Design the flange that closes the foot of a 10 kN press and joins it to its belt drive. Datum: its top face, on the screw's axis; the motor lies toward -x.

- Above: a transducer rim, 100 across, and the press tube, drawn down by six M6 on an 88 circle at 30°, 90° and so on. 4 mm pins on that circle: at 180° entering 5 mm, at 300° entering 6.5 mm.
- The transducer's hub hangs 0.04 mm above the datum, out to 55 across. In a crash it must land here, but only outside 50 across, as its inner ledge bends.
- A locknut, 32 across, reaches 5.6 below the datum.
- Below: a motor plate with a slot 56 wide along x and M6 threads at x and y = ±42. It slides from -1 to +4 mm. Jack screws push this part's -x side at y = ±32 with 900 N.

Peak thrust 11 kN. 300 a year.

The top face is both the transducer's seat and its overload stop, so flatness comes first. I mill the flange from C45, 102 square and 10 thick, grind the top and blacken it.

A relief 50 across and 0.5 deep keeps the hub's bending ledge clear, so that a crash lands on the ring between 50 and 55. The 34 mm bore clears the locknut by 1 mm all round.

The six M6 heads sink 6.8 mm into the underside, because the motor plate slides there. The 3.2 mm left above each head carries 1.8 kN at peak thrust, about 18 MPa in shear (1,830 / (π x 10 x 3.2)).

Below, a pilot 55.9 across and 3 high guides the plate's slot. Four slots, 6.6 wide with 5 mm of travel, lie in the corners outside the tube, where their screws can be reached from above. Two 4 mm holes take the pins.

CAD program (OpenSCAD, mm):

```openscad
/* Foot flange. Its ground top carries the transducer's rim and is the overload stop of its hub.

The underside, on which the motor plate slides, is at z = 0; the brief's datum, the top face, is at z = 10. */

$fn = 96;
eps = 0.01;

EDGE = 0.5;  // lead-in chamfer
CLEAR = 6.6;  // clearance holes, M6
SINK = [11, 6.8];  // counterbores: diameter, depth
SIX_BETWEEN = [30 : 60 : 330];
// ISO 2338 pins clock the transducer's rim and the tube to this flange
PIN_D = 4;
PIN_L = 10;
LONG_PIN_L = 30;
PIN_ROOM = 1;
PIN_DEPTH = PIN_L / 2 + PIN_ROOM;
// the plate's travel under the foot flange, to slacken and to tension the belt
SLIDE_IN = 4;
SLIDE_OUT = 1;
FOOT_SIDE = 102;
FOOT_T = 10;
FOOT_SCREW_PITCH = 84;
FOOT_PILOT_D = 56;
FOOT_PILOT_H = 3;
FOOT_PILOT_PLAY = 0.1;
FOOT_BORE = 34;  // clears the locknut
// clears the hub's ledge, which the bearing clamp bends: only the hub's wall lands
FOOT_RELIEF_D = 50;
FOOT_RELIEF_H = 0.5;
TUBE_CIRCLE = 88;
// on the screw circle
FOOT_PIN_SIDE = 180;
RIM_PIN_SIDE = 300;
RIM_H = 17;

SLIDE_X = (SLIDE_IN - SLIDE_OUT) / 2;
SLIDE_L = SLIDE_IN + SLIDE_OUT;
RIM_PIN_DEPTH = (LONG_PIN_L - RIM_H) / 2 + PIN_ROOM;  // a long pin passes one piece and enters two


module on_tube_circle(angle) {
    rotate([0, 0, angle]) translate([TUBE_CIRCLE / 2, 0, 0]) children();
}

module pilot() {
    r = (FOOT_PILOT_D - FOOT_PILOT_PLAY) / 2;
    rotate_extrude()
        polygon([
            [0, -FOOT_PILOT_H],
            [r - EDGE, -FOOT_PILOT_H],
            [r, EDGE - FOOT_PILOT_H],
            [r, eps],
            [0, eps]
        ]);
}

// The locknut's bore, its upper mouth chamfered.
module bore() {
    r = FOOT_BORE / 2;
    top = FOOT_T - FOOT_RELIEF_H;
    rotate_extrude()
        polygon([
            [0, -FOOT_PILOT_H - eps],
            [r, -FOOT_PILOT_H - eps],
            [r, top - EDGE],
            [r + EDGE + eps, top + eps],
            [0, top + eps]
        ]);
}

module pin_hole(depth) {
    translate([0, 0, FOOT_T - depth]) cylinder(d = PIN_D, h = depth + eps);
}

module slot() {
    translate([0, 0, -eps])
        linear_extrude(FOOT_T + 2 * eps)
            hull()
                for (x = [-1, 1])
                    translate([x * SLIDE_L / 2, 0]) circle(d = CLEAR);
}

// A screw hole, counterbored from below.
module screw_hole() {
    translate([0, 0, -eps]) {
        cylinder(d = CLEAR, h = FOOT_T + 2 * eps);
        cylinder(d = SINK[0], h = SINK[1] + eps);
    }
}

difference() {
    union() {
        translate([-FOOT_SIDE / 2, -FOOT_SIDE / 2, 0]) cube([FOOT_SIDE, FOOT_SIDE, FOOT_T]);
        pilot();
    }
    translate([0, 0, FOOT_T - FOOT_RELIEF_H]) cylinder(d = FOOT_RELIEF_D, h = FOOT_RELIEF_H + eps);
    bore();
    on_tube_circle(FOOT_PIN_SIDE) pin_hole(PIN_DEPTH);
    on_tube_circle(RIM_PIN_SIDE) pin_hole(RIM_PIN_DEPTH);
    for (x = [-1, 1], y = [-1, 1])
        translate([x * FOOT_SCREW_PITCH / 2 + SLIDE_X, y * FOOT_SCREW_PITCH / 2, 0]) slot();
    for (a = SIX_BETWEEN)
        on_tube_circle(a) screw_hole();
}
```
